- Job: the cross-bar by which gloved fingers turn a small laboratory valve.
- It is pressed through a round PTFE head, 14.8 mm across, in a 6 H7 hole square to the head's axis. The datum is the point where the two axes cross. PTFE is soft: its modulus is about 500 MPa.
- The bar must stay centred in the head without any other piece.
- Turning takes up to 0.68 N m. One end may be knocked sideways with 50 N.
- The ends must swing inside a 45 mm circle. Nuts pass below, with their tops 6.7 mm under the bar's axis.
- Acid fumes and splashes reach it, but not the flow. No metal is allowed.
- 5,000 a year.

The knock decides the material. On a 38 mm bar, 50 N acts 11.6 mm from the head's face; on 6.09 mm diameter that gives 580 / 22.2 = 26 MPa. PVDF yields at about 50 MPa and stands acid fumes. Strong caustic attacks it, so splashes must be rinsed off.

The bar is turned from rod, since a solid 6 mm moulding would risk sinks and voids. The first chucking cuts one arm and the press seat, the second the other arm.

The 6.09 mm diameter is 0.09 mm tight in the hole. The middle 4 mm is waisted to 5.8 mm, with 0.5 mm ramps. The soft head closes in behind the ramps and resists a push either way, on top of the press fit's friction.

Domes 1.8 mm high end the bar. They lead it into the hole and leave no sharp edge for gloves. At 38 mm it swings well inside the circle.

CAD program (CadQuery, mm):

```python
"""Handle bar. Along x, origin in the middle."""

import cadquery as cq

BAR_TIGHT = 0.09
BAR_HOLE, BAR_L, DOME_H = 6, 38, 1.8
WAIST_D, WAIST_L, WAIST_RAMP = 5.8, 4, 0.5  # the softer head closes into the bar's waist and keys it both ways
BAR_D = BAR_HOLE + BAR_TIGHT
DOME_R = (BAR_D**2 / 4 + DOME_H**2) / (2 * DOME_H)

end, waist, r = BAR_L / 2, WAIST_L / 2, BAR_D / 2
bar = (
    cq.Workplane("XY")
    .moveTo(-end, 0)
    .radiusArc((DOME_H - end, r), DOME_R)
    .lineTo(-waist - WAIST_RAMP, r)
    .lineTo(-waist, WAIST_D / 2)
    .lineTo(waist, WAIST_D / 2)
    .lineTo(waist + WAIST_RAMP, r)
    .lineTo(end - DOME_H, r)
    .radiusArc((end, 0), DOME_R)
    .close()
    .revolve(360, (0, 0, 0), (1, 0, 0))
)

result = bar
```
